This door closes the bay of three AA cells in a toy robot's back. A child must not open it without a tool, and its screw must stay with it. Datum: the bay's middle at the mouth of the door recess; z up, depths inward.

- Recess: 48.4 mm wide, z -29.35 to 32.95, 1.5 mm deep, corners 1.5. The door may stand proud.
- Cells: 14.3 mm across at x -15, 0 and 15, tops 2 mm deep. They must not climb over each other.
- Upper edge: two catches at x ±17.7, 6.4 mm wide, behind a 1.5 mm wall, with 1.8 mm of room upward.
- Screw at x 0, z -33.15, in a round pocket 8 mm across and 3.7 deep. A neck 1.5 deep joins it to the recess, 17.4 mm wide narrowing to 7.4.
- Screw: 2.3 x 12 mm, head 4.4, with a 1.6 mm neck 7 mm long under the head.
- Screw's boss, under the round pocket: a free hole, 2.6 mm across, down to 9.2 mm deep; the thread bites only below that.
- 100,000 a year.

The door hooks in at the top and is held by one screw at the bottom, so a single tool action opens it. It is moulded in ABS.

The plate is 48 x 61.9 mm, 0.2 mm clear all round. It is 2.4 mm thick and stands 0.9 mm proud of the 1.5 mm recess. Four ribs, 1.2 mm thick and 3.6 mm high, stiffen it. Two of them run in the valleys between the cells and keep these in their places.

Two tabs, 6 mm wide, reach 1.6 mm past the upper edge and catch behind the wall. The lower edge flares into a round lug for the screw.

The lug's hole is 1.9 mm: free on the 1.6 mm neck, but too narrow for the 2.3 mm thread to slip back through. With 1.5 mm of plastic under the head, the screw can float 7 - 1.5 = 5.5 mm. Its thread is 5 mm long, so it leaves the boss before it meets the door.

CAD program (build123d, mm):

```python
"""Battery door."""

import math
from build123d import *

WALL, PLAY = 1.5, 0.2
DRAFT, PIN_DRAFT = 1, 0.7  # of walls, and of bosses, ribs and holes
SIDES = (1, -1)  # the robot's left and right
HEAD_BORE_D = 5.0
DOOR_HOLE_D = 1.9
RIB_T = 1.2
AA = (3, 15, 14.3, 50.3)
CONTACT_T = 0.3
CONTACT_LIP = 1.5
DIMPLE_H = 0.8
SPRING_L = 4
DOOR_TAB_W, DOOR_TAB_L, DOOR_TAB_T, DOOR_REACH = 6, 1.6, 1.2, 4.9
DOOR_LUG_W, DOOR_LUG_ROOT_W, DOOR_LUG_L, DOOR_LUG_DEPTH = 8, 17, 5.3, 3.7
DOOR_PROUD = 0.9  # the door is so much thicker than its recess is deep


def tan(angle):
    return math.tan(math.radians(angle))


def facing(a, b):
    """The plane at a that looks toward b; its x is the product's x, or y if it looks along x."""
    way = (Vector(b) - Vector(a)).normalized()
    across = Vector(0, 1, 0) if abs(way.X) > 0.7 else Vector(1, 0, 0)
    return Plane(a, x_dir=across - way * across.dot(way), z_dir=way)


def pin(a, b, d, draft=0.0):
    """A round pin from a to b, d across at a; with draft it widens on its way."""
    length = (Vector(b) - Vector(a)).length
    if draft:
        return Solid.make_cone(d / 2, d / 2 + length * tan(draft), length, facing(a, b))
    return Solid.make_cylinder(d / 2, length, facing(a, b))


def bar(a, b, w, h, r=0.0, draft=0.0):
    """A bar from a to b, w by h with corners r at a; with draft it widens on its way."""
    length = (Vector(b) - Vector(a)).length
    with BuildPart() as solid:
        for at, more in ((0, 0), (length, length * tan(draft)))[:2 if draft else 1]:
            with BuildSketch(facing(a, b).offset(at)):
                if r:
                    RectangleRounded(w + 2 * more, h + 2 * more, r + more)
                else:
                    Rectangle(w + 2 * more, h + 2 * more)
        if draft:
            loft(ruled=True)
        else:
            extrude(amount=length)
    return solid.part


def both(half):
    """An outline from its right half."""
    return [*half, *((-x, z) for x, z in half[::-1] if x)]


def bay_sizes(cells):
    """Width, length from end wall to end wall, and depth of the floor under the mouth of the door's recess."""
    count, pitch, d, length = cells
    return count * pitch + 0.4, DIMPLE_H + length + SPRING_L + 2 * CONTACT_T, WALL + d + 0.5


def cell_xs(cells):
    return [(k - (cells[0] - 1) / 2) * cells[1] for k in range(cells[0])]


def door_screw(cells):
    return 0, -DOOR_LUG_DEPTH + WALL, -bay_sizes(cells)[1] / 2 - DOOR_LUG_L


def door_span(cells):
    """The heights of a door's lower and upper edge."""
    half = bay_sizes(cells)[1] / 2
    return PLAY - WALL - half, half + DOOR_REACH


def door_tab_xs(cells):
    return [s * (bay_sizes(cells)[0] / 2 - DOOR_TAB_W + 1) for s in SIDES]


def door_neck(cells, more=0.0):
    """The flared neck that ties the screw's lug to the door."""
    return both([(DOOR_LUG_W / 2 - 0.5 + more, door_screw(cells)[2]), (DOOR_LUG_ROOT_W / 2 + more, door_span(cells)[0] + 0.5 - more), (DOOR_LUG_ROOT_W / 2 + more, door_span(cells)[0] + 1)])


cells = AA

x, seat, z = door_screw(cells)
w, length, _ = bay_sizes(cells)
low, top = door_span(cells)
face = Plane.XZ.offset(-DOOR_PROUD)
ribs = [*(at + cells[1] / 2 for at in cell_xs(cells)[:-1]), *(s * (w / 2 - PLAY - RIB_T / 2) for s in SIDES)]
with BuildPart() as piece:
    with BuildSketch(face):
        with Locations((0, (low + top) / 2)):
            RectangleRounded(w + 2 * (WALL - PLAY), top - low, 1.4)
        Polygon(*door_neck(cells), align=None)
        with Locations((x, z)):
            Circle(DOOR_LUG_W / 2 - PLAY)
    extrude(amount=DOOR_PROUD + WALL)
    add(pin((x, -WALL, z), (x, -DOOR_LUG_DEPTH, z), DOOR_LUG_W - 3 * PLAY, -PIN_DRAFT))
    add([bar((at, -WALL, 0), (at, -WALL - cells[2] / 4, 0), RIB_T, length - 2 * CONTACT_LIP - 1, 0, -PIN_DRAFT) for at in ribs])
    for at in door_tab_xs(cells):
        with BuildSketch(Plane.YZ.offset(at)):
            Polygon((-1, top - DOOR_TAB_T), (-1, top), (-WALL - 0.15, top), (-WALL - 0.15, top + DOOR_TAB_L), (-WALL - 1.15, top + DOOR_TAB_L - 0.3), (-WALL - 1.4, top - DOOR_TAB_T), align=None)
        extrude(amount=DOOR_TAB_W / 2, both=True)
    add(pin((x, seat, z), (x, 2, z), HEAD_BORE_D, DRAFT), mode=Mode.SUBTRACT)
    add(pin((x, -5, z), (x, 0, z), DOOR_HOLE_D), mode=Mode.SUBTRACT)  # free on the screw's neck, and narrower than its thread

result = piece.part
```
